A carriage runs along the top of a cantilever beam, and something must close the beam's free end and stop the carriage there if its drive fails.

Datum: the beam's centreline at its underside, y up.
- The beam is two steel tubes, 80 mm wide, 120 mm high, with 8 mm outside corners. Their centres are at x = ±160.
- A bought polyurethane buffer, 50 mm across with an M10 stud 12 mm long, faces the carriage at (0, 180). It must be replaceable.
- The carriage, with its load, weighs 143 kg and may arrive at 0.9 m/s.
- The tubes must be sealed against dust, and their ends held apart.
- The beam is a cantilever, so weight here counts.
- 60 a year.

The carriage arrives with 0.5 x 143 x 0.9² = 58 J, which the buffer takes. The plate has to hold the buffer 60 mm above the tubes and tie the two ends together.

One laser-cut plate of S235 does all of it. It is 400 mm wide, flush with the tubes' outer sides, and 220 mm high, which leaves 15 mm above the buffer. Its corners have the tubes' 8 mm radius, so no sharp edge stands out. Welded round both tubes, it seals them and keeps their spacing.

I make it 12 mm thick. That gives the buffer's stud thread over its full length, and the buffer can be unscrewed from the carriage's side. Thicker plate would only hang more weight on the end of the beam.

How far the free middle bows in a full-speed hit is still to be tested.

The model, in CadQuery:

```python
"""Tip plate."""

import cadquery as cq

GUIDE_25_TOP = 40
BUFFER_THREAD = 10
LIGHT_PAD_T = 10
PLATE_T = 20
BEAM_Z = 1490
BEAM_H = 120
BEAM_WALL = 4
BEAM_HALF = 200
BEAM_TOP = BEAM_Z + BEAM_H
TIP_T, TIP_TOP = 12, 1710
BEAM_RAIL_Z = BEAM_TOP + LIGHT_PAD_T
CARRIAGE_Z = BEAM_RAIL_Z + GUIDE_25_TOP

REACH_BUFFER_UP = CARRIAGE_Z + PLATE_T / 2 - BEAM_Z

plate = (
    cq.Workplane("XY")
    .box(2 * BEAM_HALF, TIP_TOP - BEAM_Z, TIP_T, centered=(True, False, False))
    .edges("|Z")
    .fillet(2 * BEAM_WALL)
)

result = (
    plate.faces(">Z")
    .workplane(origin=(0, REACH_BUFFER_UP, TIP_T))
    .hole(BUFFER_THREAD)
)
```
